We need a member that ties the two long beams of a robot track together, five to a track, 1,500 a year. The beams' facing sides are 430 mm apart and flat from 59 to 276 mm above the floor. Sensors hang between the beams down to 260 mm, with their leads just below, so stay under 231 mm; keep 50 mm free at the floor for cables. The beams' feet stand outboard of the rails, and so each beam tries to roll with up to 1.85 kN m at a member. The rail heads are 348 mm above the floor and may not move sideways by more than 0.05 mm from this. Once joined, the bed is closed all round and heated to 600 °C to relax it before machining.

Stiffness decides this one, since the stress is small. A 150 × 150 × 8 square tube in S355 has I = 14.4 million mm⁴ with its rounded corners. Over its length of 380 mm, 1.85 kN m at both ends tilts each end by 1.85e6 × 380 / (2 × 210,000 × 14.4e6) = 0.000116 rad. At the rail head, 193 mm above the tube's middle, that is 0.022 mm. The bending stress is only 10 MPa.

But the beams' walls are only 8 mm thick, and they give too. The tube's upper wall pushes on them with 1.85e6 / 142 = 13 kN. Some 200 mm of wall takes this, with I = 8,530 mm⁴, and the beam's corner holds it 46 mm higher up. It gives by 13,000 × 46³ / (12 × 210,000 × 8,530) = 0.06 mm, which tilts the beam by another 0.0004 rad, or 0.08 mm at the rail head. So a tube welded straight to the beams' walls would let the rail head move by about 0.1 mm, twice what is allowed.

So the tube has a 25 mm plate in S355 welded on each end, 200 mm wide and from 66 to 270 mm above the floor. Welded to the beams all round, the plates carry the push close to the beams' corners. The tube's own 0.022 mm at the rail head remains. At its edges each plate passes on 1.85e6 / 204 = 9 kN. It reaches 44 mm past the tube's upper wall and bends there by 9,000 × 44³ / (3 × 210,000 × 260,000) = 0.005 mm, and the last 18 mm of the beam's wall give 0.002 mm. Even with as much at the lower edge, that adds 0.014 / 204 × 193 = 0.013 mm, so the rail head then moves by about 0.035 mm.

At 270 mm the plates break the limit of 231 mm, so the buyer must allow this before any member is made. The sensors' leads cross the members over 40 mm from the beams, and no sensor hangs within 60 mm of a plate, so both clear them.

Centred 155 mm above the floor, the tube spans 80 to 230 mm. It lies wholly on the plates, at least 14 mm inside their edges, and they lie wholly on the flat of the beams, with 6 mm to spare above and 7 mm below. So fillet welds can run all round both.

The tube is sawn square to 380 mm, with no end preparation, and its two plates bring the member to 430 mm. Welding seals both ends, and air heated to 600 °C would triple its pressure, so an 8 mm hole in the middle of the lower wall lets it out. Facing down, the hole doesn't collect oil or scale. Each end plate has an 8 mm hole too, in line with the tube's middle, which opens the gap behind the plate to the tube.

The part in CadQuery (millimetres):

```python
"""Cross member. The origin is the tube's middle, 155 mm above the floor; X runs along the tube, from beam to beam, and Z is up."""

import cadquery as cq

BEAM_W = 150
BEAM_WALL = 8
BEAM_R = 16
GAUGE = 580  # from middle to middle of the beams, and of the rails
BEAM_IN = (GAUGE - BEAM_W) / 2
CROSS = 150
PLATE_T, PLATE_W, PLATE_Z = 25, 200, (-89, 115)  # end plates, which carry the push close to the beams' corners; their lower and upper edges


def tube(w, h, wall, r, length):
    """A hollow section along X."""
    outer = cq.Workplane("XY").box(length, w, h).edges("|X").fillet(r)
    inner = cq.Workplane("XY").box(length, w - 2 * wall, h - 2 * wall).edges("|X").fillet(r - wall)
    return outer.cut(inner)


CROSS_VENT = cq.Workplane("XY", origin=(0, 0, -CROSS / 2)).circle(8 / 2).extrude(BEAM_WALL + 0.5)
PLATE_VENTS = cq.Workplane("YZ").circle(8 / 2).extrude(BEAM_IN, both=True)


def make_cross_member():
    """The tube and its two end plates are welded, and drawn as one"""
    member = tube(CROSS, CROSS, BEAM_WALL, BEAM_R, 2 * (BEAM_IN - PLATE_T))
    for side in (-1, 1):
        plate = cq.Workplane("XY").box(PLATE_T, PLATE_W, PLATE_Z[1] - PLATE_Z[0])
        member = member.union(plate.translate((side * (BEAM_IN - PLATE_T / 2), 0, sum(PLATE_Z) / 2)))
    return member.cut(CROSS_VENT).cut(PLATE_VENTS)


result = make_cross_member()
```
